A battery pack rattles in its bay in a floor robot, and something has to take up the play above it.

The pack weighs 400 g and is 135 mm long, 38 wide and 38 high. Its long edges are rounded to 9 mm, so its flat top is only 20 mm wide. It rests on a screwed door. The bay's flat roof is 0.7 mm above the pack. Measured from the roof's centre, screw holes open in it at (±26, −17.3), (±63, −5.3) and (±63, 16.7); keep off them. The pack is pushed in from below, and comes out again for service. When the robot is turned over, the pack should not drop onto the roof. One per robot, 200,000 a year.

The gap is only 0.7 mm and varies with the mouldings, so the part should be soft and a little too thick. I take 1 mm foam sheet, which is squeezed by 0.3, or 30%, and cut it on a steel-rule die. With an adhesive back it stays on the roof when the pack comes out.

It is 80 × 26 mm with 3 mm corners, which keeps it between the screw holes. The pack's flat top presses on 80 × 20 = 1,600 mm². To carry the pack upside down, the foam needs 3.9 N / 1,600 mm², or 2.5 kPa. A soft grade gives that at this squeeze, and the door's screws hardly feel it. The rounded corners are less likely to peel as the pack slides in.

The part in OpenSCAD (millimetres):

```openscad
// Battery pad.

$fn = 96;

size = [80, 26];
thickness = 1;
corner_r = 3;

// A rectangle about its centre.
module tile(size, r) {
    offset(r = r)
        square([size.x - 2 * r, size.y - 2 * r], center = true);
}

linear_extrude(height = thickness)
    tile(size, corner_r);
```
